Blocks on the ends of a sliding ram carry its rubber buffers and brace its end plates. Datum: ram face, end plate's face, middle of the ram's 90 mm width (mm).

- Ram face: two M8 threads at ±25 across, 31 from the plate. An M8 x 40 screw may enter it by 11.5.
- End plate: holes for M8 at ±14 across, 20 out from the ram. Its screws enter up to 13.5.
- Buffers: up to 26 in diameter, each on an M5 screw, at ±32 across and 27 out from the ram, facing away from the plate. Their base is 55 from the plate.
- The block stays within the ram's width.
- Load: 59 kg meets two blocks at 0.25 m/s. With about 6 of buffer squeeze, each block takes some 890 N toward the plate, weight included.
- 1,000 a year; one design for both ends.

Three sets of screws meet here at right angles, so the block is laid out to keep them apart. The plate's threads are drilled 20 mm deep from one end and the buffers' about 12 mm from the other. The ram's two screws cross between them, in counterbores from 24 to 38 mm.

A solid piece of 6061-T6, 90 x 55 x 40 mm, is milled from plate. The 40 mm thickness just backs a 26 mm buffer centred 27 mm out. Counterbores of 11.5 mm leave 28.5 mm under the M8 heads, so a 40 mm screw enters the ram by the permitted 11.5 mm.

The buffer force pushes the block against its plate. It also tips it: 890 × 27 / 31 = 775 N, shared by two M8 screws, which is little for them. The hole pattern is symmetrical, so the same block fits at either end and on either side.

The part in CadQuery (millimetres):

```python
"""Stop block. Lies on the ram with z = 0 and on its plate with y = 0."""

import cadquery as cq

PITCH = {3: 0.5, 4: 0.7, 5: 0.8, 6: 1, 8: 1.25, 10: 1.5, 12: 1, 16: 2, 20: 1.5}  # M12 and M20 are the fine threads of sensors and sockets
TAP_DRILL = {3: 2.5, 4: 3.3, 5: 4.2, 6: 5, 8: 6.8, 12: 11, 16: 14, 20: 18.5}
CLEARANCE = {3: 3.4, 4: 4.5, 5: 5.5, 6: 6.6, 8: 9, 10: 11, 16: 17}
COUNTERBORE = {5: 9.5, 6: 11, 8: 14}
RUN_OUT = 3  # pitches of drilled hole under a blind thread
RAM = 90
STOP_T, STOP_H, STOP_SINK = 40, 55, 11.5
STOP_SCREWS = [(-25, 31), (25, 31)]  # along the block, from its plate
STOP_FEET = [(-14, STOP_T / 2), (14, STOP_T / 2)]  # along the block, from the ram
STOP_BUFFERS = [(-32, 27), (32, 27)]


def tapped(body, plane, points, m, depth):
    """Metric threads so deep over their tap drills."""
    return (
        body.copyWorkplane(plane)
        .pushPoints(points)
        .hole(m, depth)
        .pushPoints(points)
        .hole(TAP_DRILL[m], depth + RUN_OUT * PITCH[m])
    )


STOP_THREAD = 16
BUFFER_THREAD = 10

block = (
    cq.Workplane("XY")
    .box(RAM, STOP_H, STOP_T, centered=(True, False, False))
    .copyWorkplane(cq.Workplane("XY", origin=(0, 0, STOP_T)))
    .pushPoints(STOP_SCREWS)
    .cboreHole(CLEARANCE[8], COUNTERBORE[8], STOP_SINK)
)
block = tapped(block, cq.Workplane("XZ"), STOP_FEET, 8, STOP_THREAD)
block = tapped(
    block,
    cq.Workplane("ZX", origin=(0, STOP_H, 0)),
    [(z, x) for x, z in STOP_BUFFERS],
    5,
    BUFFER_THREAD,
)

result = block
```
